A laboratory centrifuge's rotor sits on a 1 in 5 cone that can stick, so this part must press the rotor down with about 5 N·m of spanner torque and, when undone, pull it off the cone while staying captive in the rotor. Heights count from the floor of the rotor's 42 mm recess, which has a 26.8 mm hole in its middle: the motor's M16 x 1.5 stud rises through it to 18 mm, a circlip with a 36.3 mm opening has its underside at 6.5 mm, and the rotor's top face is at 13 mm. The assembly turns at up to 4,600 rpm in a damp chamber at 4 °C that is wiped with 70% ethanol, and 1,200 are needed a year.

One part has to push in both directions, so the nut has a flange trapped between the recess floor and the circlip. The flange is 40 mm across, which leaves 1 mm all round in the recess and puts 1.85 mm under the circlip on each side. At 5 mm thick it has 1.5 mm of free height, exactly one turn of the thread. The nut therefore comes loose first and only then lifts the rotor.

At 5 N·m it presses with about 5 / (0.2 x 0.016) = 1.6 kN. The stud fills 18 mm of its thread.

The hexagon is 24 mm across flats and 27.7 mm over its corners, so it passes the circlip with 4.3 mm to spare. At 27 mm total height it stands 14 mm above the rotor, where a spanner reaches it.

It is turned from 40 mm bar, whose outside becomes the flange's edge, and the hexagon is milled. I use 42CrMo4 because thread and flats are worked at every rotor change, with nickel plating against damp.

The part in FreeCAD (millimetres):

```python
"""Rotor nut."""

import math

import FreeCAD as App
import Part
from FreeCAD import Vector

STUD_D = 16
NUT_D = 40
NUT_H = 27
NUT_FLANGE = 5
NUT_AF = 24

flange = Part.makeCylinder(NUT_D / 2, NUT_FLANGE)

corner_r = NUT_AF / 2 / math.cos(math.pi / 6)
corners = [
    Vector(corner_r * math.cos(i * math.pi / 3), corner_r * math.sin(i * math.pi / 3), 0)
    for i in range(6)
]
hexagon = Part.Face(Part.makePolygon(corners + corners[:1]))
nut = flange.fuse(hexagon.extrude(Vector(0, 0, NUT_H))).removeSplitter()

nut = nut.cut(Part.makeCylinder(STUD_D / 2, NUT_H)).removeSplitter()

result = nut
Part.show(result)
```
